Needed: the pinion on the motor that turns a heavy robot about its upright axis. All lengths are from the motor's flange.

- Shaft: 35 mm, ending at 79 mm, with a shoulder of 43 mm diameter at 8 mm, a key 10 wide standing 3 proud, and an M12 thread in its end.
- Mating wheel: module 3, 110 straight teeth between 56 and 90 mm, on a centre distance of 198 mm, for 5:1.
- No press force may go through the motor's bearings, at assembly or at a motor change.
- A cap 6 mm thick, with a spigot 12 mm long that enters the pinion's bore, is drawn up by the M12 screw.
- The pinion goes in with the motor through a 106 mm opening. A fixed case lies at 110 mm.
- Peak torque 66 Nm, reversing, up to 3,000 rpm, in grease.
- Yearly need: 120.

The centre distance and ratio give 22 teeth. The tip diameter is 72 mm, so the pinion passes the opening easily.

A press fit is ruled out, so the bore is 35.02 mm and slides on by hand over the key. The screw and cap then clamp the pinion against the shaft's shoulder, and friction there carries the reversing torque without hammering the key. For this the pinion must run from the shoulder at 8 mm to 92 mm, 13 beyond the shaft's end. The cap's 12 mm spigot then stops 1 mm short of the shaft, and the screw pulls on the pinion.

The teeth run from 54 to 92 mm, 2 mm past the wheel at each end. Behind them is a plain hub of 56 mm. The keyway's corners leave 7.9 mm of steel under the tooth roots.

It is turned and hobbed from 16MnCr5, case-hardened, ground in its seats and honed on its flanks for 10 m/s.

The part in FreeCAD (millimetres):

```python
"""J1 pinion."""

import FreeCAD as App
import Part
from FreeCAD import Vector
from math import acos, cos, degrees, pi, radians, sin, tan

LEAD_IN = 0.5  # chamfer on this pinion's bore and hub
SLIP = 0.02  # on the bore of a pinion that slides onto its motor's shaft by hand
# servo motor 400 V 5.5 kW 28 Nm
MOTOR_SHAFT = 35
MOTOR_SHAFT_LENGTH = 79
MOTOR_KEY = (10, 3)
MOTOR_SHOULDER = (4, 8)  # on every shaft: its height, and how far it stands before the flange
PINION_CAP = (24, 6, 12)  # flange radius, flange, spigot: under the bolt that draws a pinion onto that shoulder
RV1_INPUT = (92, -58, 60, 69)  # hollow cycloidal reducer 4900 Nm
TURRET_PAD = 145
J1_MODULE = 3
J1_TEETH = (22, 110)
J1_GEAR_W = 34


def polar(r, angle):
    return Vector(r * cos(radians(angle)), r * sin(radians(angle)), 0)


def backlash(module):
    return round(0.05 * module, 2)


def flank(module, teeth):
    """Radius and half angle of a tooth at its root, and at the foot, middle and tip of its involute."""
    r, pressure = module * teeth / 2, radians(20)
    base, root = r * cos(pressure), r - 1.25 * module

    def involute(a):
        return tan(a) - a

    def half(at):
        return degrees((pi * module / 2 - backlash(module)) / (2 * r) + involute(pressure) - involute(acos(base / max(at, base))))

    foot = max(base, root + 0.2 * module)
    return [(at, half(at)) for at in (root, foot, foot + 0.42 * (r + module - foot), r + module)]


def gear_outline(module, teeth):
    side, edges = flank(module, teeth), []
    for k in range(teeth):
        a = 360 * k / teeth
        up = [polar(r, a - h) for r, h in side]
        down = [polar(r, a + h) for r, h in side[::-1]]
        edges += [
            Part.LineSegment(up[0], up[1]).toShape(),
            Part.Arc(up[1], up[2], up[3]).toShape(),
            Part.Arc(up[3], polar(side[3][0], a), down[0]).toShape(),
            Part.Arc(down[0], down[1], down[2]).toShape(),
            Part.LineSegment(down[2], down[3]).toShape(),
            Part.Arc(down[3], polar(side[0][0], a + 180 / teeth), polar(side[0][0], a + 360 / teeth - side[0][1])).toShape(),
        ]
    return Part.Face(Part.Wire(edges))


def keyway(width, reach, z0, z1):
    return Part.makeBox(reach, width, z1 - z0, Vector(0, -width / 2, z0))


def blank(bore, hub, z0, z1):
    """The hub, with lead-ins at both ends of the bore and at the hub's free end."""
    tube = Part.makeCylinder(hub, z1 - z0, Vector(0, 0, z0)).cut(Part.makeCylinder(bore, z1 - z0, Vector(0, 0, z0)))
    rims = [e for e in tube.Edges if isinstance(e.Curve, Part.Circle)
            and (e.Curve.Radius < (bore + hub) / 2 or e.CenterOfMass.z < (z0 + z1) / 2)]
    return tube.makeChamfer(LEAD_IN, rims)


def motor_pinion(module, teeth, hub, band):
    """z runs from the motor's flange. It slides on over the key, so that no force goes through the motor's bearings. Its cap stops short of the shaft's end,
    and the centre bolt clamps it to the shoulder: friction there holds 130 Nm on this pinion, against a peak of 66."""
    back = MOTOR_SHOULDER[1]
    front = max(band[1], MOTOR_SHAFT_LENGTH + PINION_CAP[2] + 1)
    width = band[1] - band[0]
    ring = gear_outline(module, teeth).extrude(Vector(0, 0, width))
    ring = ring.cut(Part.makeCylinder(hub - 1, width))
    ring.translate(Vector(0, 0, band[0]))
    pinion = blank((MOTOR_SHAFT + SLIP) / 2, hub, back, front).fuse(ring).removeSplitter()
    return pinion.cut(keyway(MOTOR_KEY[0], MOTOR_SHAFT / 2 + MOTOR_KEY[1] + 0.3, back, front))


J1_GEAR_Z = -RV1_INPUT[1] - 3  # the mating wheel's teeth begin here, over the turret's underside, which lies TURRET_PAD below the motor's flange

result = motor_pinion(J1_MODULE, J1_TEETH[0], 28, (TURRET_PAD - J1_GEAR_Z - J1_GEAR_W - 2, TURRET_PAD - J1_GEAR_Z + 2))
Part.show(result)
```
